- Stiffens the floor of a cart's upper tray from below. Three lie across it, 240 mm apart.
- The tray is a channel of 3 mm aluminium sheet, 570 wide outside and 850 long between its end walls, with 7 mm outside bend radius; the stiffener is joined to its flat underside.
- Load: a 50 kg crate, 600 long and 400 wide, so it always stands on at least two of the three.
- Room: side rails turn in under the tray to 279 from its middle. Nothing may hang more than 20 below the floor's underside, as crates go in beneath.
- Open ends would be closed by push-in plugs, whose heads add 3 at each end.
- Yearly need: 900.

At worst a crate rests on two stiffeners with its middle only 60 mm from one, which then takes about 370 N over the middle 400 mm of a span of about 564. That bends it with 185 x 282 - 185 x 100 = 33.7 N m.

I take rectangular 6061 tube, 30 x 15 with 2 mm walls, laid flat. With its rounded corners its section modulus is about 695 mm³, so the stress is 48 MPa, without counting the help of the sheet welded to it. That leaves room for the strength that welding takes from the alloy. Lying flat, it costs the shelf below only 15 mm and gives a broad face to weld along.

It is sawn to 550 and needs no holes. With a plug's head at each end it measures 556, which ends where the tray's bends begin and stays 1 mm short of each rail.

The model, in CadQuery:

```python
"""Tray tube, along x with its middle at x = 0. It stands on z = 0, and the underside of the tray's floor lies on its top, at z = 15."""

import cadquery as cq

TUBE_WALL = 2
TRAY_TUBE_W = 30
TRAY_TUBE_H = 15
TUBE_L = 550
w = TRAY_TUBE_W
h = TRAY_TUBE_H
length = TUBE_L

outer = (
    cq.Workplane("XY")
    .box(length, w, h, centered=(True, True, False))
    .edges("|X")
    .fillet(TUBE_WALL + 1)
)
bore = (
    cq.Workplane("XY", origin=(0, 0, h / 2))
    .box(length, w - 2 * TUBE_WALL, h - 2 * TUBE_WALL)
    .edges("|X")
    .fillet(1)
)
tube = outer.cut(bore)

result = tube
```
